The left pad grips a bottle's neck and also holds the fork by which a fixed rail turns the jaw over. Datum: neck centre; x right, y towards the carousel, z towards the bottle's body.

Neck 26 mm; next to it a 33 mm support ring whose body side lies at z = 8.5; bead 28 mm. The steel holder supports the pad at z = −3.5 and x = −19.5, with M3 screws from below at (−16.4, ±11.5). The holder's block ends at y = 16.5; behind it, a plate of the holder reaches up to z = −12.

The fork's 4.9 mm steel stem lies along y at x = −14.7, z = 4, from y = 32.8 in to 19.3. It must twist 45° each way and stay in. Its 2.5 mm cross pin is at y = 25.5. An M4 × 9 spring plunger presses on it at y = 21, from the −z side.

Grip 40 N; rail 16 N at y = 45. Hot disinfectant; 300 a year.

The neck wants a plastic that doesn't mark PET and bears hot disinfectant. PPSU does, and milling pad and finger as one piece saves a joint in the path of the rail's force.

The neck side has a lip of 13 mm radius and a 2.5 mm groove for the support ring, with 1 mm chamfers to lead the ring in. Below the groove, 28.4 mm of room keeps the bead free.

A finger of 13.5 mm diameter runs back to y = 32.5. Its 5 mm bore is 14.5 mm deep and supports the stem along its length. The cross pin swings in a 3 mm wide window, which both keeps the stem in and ends its twist. A 2 mm hole opposite drains the window and lets the pin be punched out.

The plunger needs more depth than the finger has. A keel 8 mm wide under it gives all 9 mm of thread, and starts 0.5 mm behind the holder.

CAD program (OpenSCAD, mm):

```openscad
// Left jaw pad.

$fn = 96;
eps = 0.01;

RUN = 0.1;  // play of steel in a free plastic bearing
PITCH = 0.5;  // M3
NECK_D = 26;
RING_D = 33;
BEAD_D = 28;
FINISH_ROOM = BEAD_D + 0.4;  // only the lips grip: bead and thread stand free in the pads and the holders
HOLD_IN = 13.2;
HOLD_STEP = 19.5;
JAW_HALF = 16.5;
JAW_TOP = 11;
JAW_SEAT = -3.5;
PAD_SCREW = [16.4, 11.5];
PAD_THREAD = 7;
PAD_DRILL = 8.5;
PAD_TIP = [6.7, 12.6];
PAD_TIP_R = 0.4;
RING_Z = 6;
RING_T = 2.5;
RING_PLAY = 0.4;
RING_LEAD = 1;  // both edges of the groove are chamfered out to the tips, and lead the ring in
FINGER_X = -14.7;
FINGER_Z = 4;
FINGER_D = 13.5;
FINGER_END = 32.5;
FINGER_SHOULDER = -7.5;
FINGER_FLAT = 24;
FINGER_RUNOUT = 5;
WINDOW_Y = 25.5;
WINDOW_W = 3;
PUNCH_D = 2;  // the fork's pin is driven out through this hole, which also drains the window
STEM_D = 5;
STEM_IN = 13.5;
STEM_BORE = STEM_IN + 1;
STOP_PIN_D = 2.5;
DETENT_Y = 21;
PLUNGER_M = 4;
PLUNGER_L = 9;
PLUNGER_GAP = 0.15;  // from its nose to the stem: screwed home on the stem's round, then a quarter turn back
KEEL_W = 8;
KEEL_Y = [17, 28];
KEEL_BLEND = 4.2;  // a keel under the finger holds the plunger's whole length

function xy(c) = [c[0], c[1]];
function unit(v) = v / norm(v);

// The points that round corner b, on the way from a to c.
function corner(a, b, c, radius) =
    radius == 0 ? [b] :
    let (
        u = unit(a - b),
        v = unit(c - b),
        half = acos(u * v) / 2,
        centre = b + unit(u + v) * radius / sin(half),
        start = b + u * radius / tan(half) - centre,
        from = atan2(start[1], start[0]),
        sweep = (180 - 2 * half) * sign(cross(-u, v)),
        steps = max(2, ceil(abs(sweep) * $fn / 360))
    )
    [for (i = [0:steps]) centre + radius * [cos(from + sweep * i / steps), sin(from + sweep * i / steps)]];

// A polygon of corners [x, y, radius].
module rounded(corners) {
    n = len(corners);
    polygon([
        for (i = [0:n - 1])
            each corner(xy(corners[(i + n - 1) % n]), xy(corners[i]), xy(corners[(i + 1) % n]), corners[i][2])
    ]);
}

FLANK = atan2(PAD_TIP[1], PAD_TIP[0]) - acos(NECK_D / 2 / norm(PAD_TIP));  // where the neck's arc ends

// The neck's arc runs out in straight flanks to two tips.
module pad_outline() {
    r = NECK_D / 2;
    rounded([
        [-HOLD_STEP, -JAW_HALF, 0],
        [-HOLD_IN, -JAW_HALF, 1],
        [-PAD_TIP[0], -PAD_TIP[1], PAD_TIP_R],
        [-r / cos(FLANK), 0, r],
        [-PAD_TIP[0], PAD_TIP[1], PAD_TIP_R],
        [FINGER_SHOULDER, JAW_HALF, 0],
        [-HOLD_STEP, JAW_HALF, 0]
    ]);
}

// The lip's chamfer, along the arc and both flanks.
module lead() {
    r = NECK_D / 2 + RING_LEAD + eps;
    translate([0, 0, RING_Z + RING_T - eps])
        linear_extrude(2 * RING_LEAD + eps, scale = (NECK_D / 2 - RING_LEAD) / r)
            rounded([[0, r / sin(FLANK), 0], [-r / cos(FLANK), 0, r], [0, -r / sin(FLANK), 0]]);
}

module pad_block() {
    difference() {
        translate([0, 0, JAW_SEAT])
            linear_extrude(JAW_TOP - JAW_SEAT)
                pad_outline();
        // groove for the support ring
        translate([0, 0, RING_Z])
            cylinder(d = RING_D + RING_PLAY, h = RING_T);
        translate([0, 0, JAW_SEAT - eps])
            cylinder(d = FINISH_ROOM, h = RING_Z - JAW_SEAT + 2 * eps);
        translate([0, 0, RING_Z - RING_LEAD])
            cylinder(r1 = FINISH_ROOM / 2, r2 = FINISH_ROOM / 2 + RING_LEAD + eps, h = RING_LEAD + eps);
        lead();
        for (y = [-PAD_SCREW[1], PAD_SCREW[1]])
            translate([-PAD_SCREW[0], y, JAW_SEAT - eps]) {
                cylinder(d = 3, h = PAD_THREAD + eps);
                cylinder(d = 3 - PITCH, h = PAD_DRILL + eps);
            }
    }
}

// The pad's back runs on along the finger and sweeps out of it.
module finger_flat() {
    rounded([
        [-HOLD_STEP, 0, 0],
        [-HOLD_STEP, FINGER_FLAT + FINGER_RUNOUT, FINGER_RUNOUT],
        [-HOLD_STEP - 2 * FINGER_RUNOUT, FINGER_FLAT + FINGER_RUNOUT, 0],
        [-HOLD_STEP - 2 * FINGER_RUNOUT, 0, 0]
    ]);
}

WINDOW_END = FINGER_X - STOP_PIN_D / 2;
WINDOW_FLOOR = FINGER_Z - STOP_PIN_D / 2;
STEM_R = (STEM_D - RUN) / 2;
PLUNGER_Z = FINGER_Z - STEM_R - PLUNGER_GAP;
KEEL_Z = PLUNGER_Z - PLUNGER_L;

// The finger with its keel, seen along y, as [x, z].
module keel_outline() {
    translate([FINGER_X, FINGER_Z])
        offset(r = -KEEL_BLEND) offset(delta = KEEL_BLEND) {
            circle(d = FINGER_D);
            translate([-KEEL_W / 2, KEEL_Z - FINGER_Z])
                square([KEEL_W, FINGER_Z - KEEL_Z]);
        }
}

module keel() {
    difference() {
        translate([0, KEEL_Y[1], 0])
            rotate([90, 0, 0])
                linear_extrude(KEEL_Y[1] - JAW_HALF + eps)
                    keel_outline();
        // under the seat, the keel stands clear of the holder
        translate([FINGER_X - FINGER_D / 2, KEEL_Y[0] - FINGER_D, JAW_SEAT - FINGER_D])
            cube(FINGER_D);
    }
}

difference() {
    union() {
        pad_block();
        keel();
        translate([FINGER_X, FINGER_END, FINGER_Z])
            rotate([90, 0, 0])
                cylinder(d = FINGER_D, h = FINGER_END - JAW_HALF + eps);
    }
    translate([FINGER_X, FINGER_END + eps, FINGER_Z])
        rotate([90, 0, 0])
            cylinder(d = STEM_D, h = STEM_BORE + eps);
    translate([0, 0, JAW_SEAT])
        linear_extrude(JAW_TOP - JAW_SEAT)
            finger_flat();
    // the stop pin swings a quarter turn in this window
    translate([WINDOW_END, WINDOW_Y, WINDOW_FLOOR])
        linear_extrude(FINGER_D)
            hull()
                for (x = [WINDOW_W / 2, FINGER_D - WINDOW_W / 2])
                    translate([x, 0])
                        circle(d = WINDOW_W);
    translate([FINGER_X, WINDOW_Y, FINGER_Z - FINGER_D])
        cylinder(d = PUNCH_D, h = FINGER_D);
    // tapped for the plunger
    translate([FINGER_X, DETENT_Y, FINGER_Z - FINGER_D])
        cylinder(d = PLUNGER_M, h = FINGER_D);
}
```
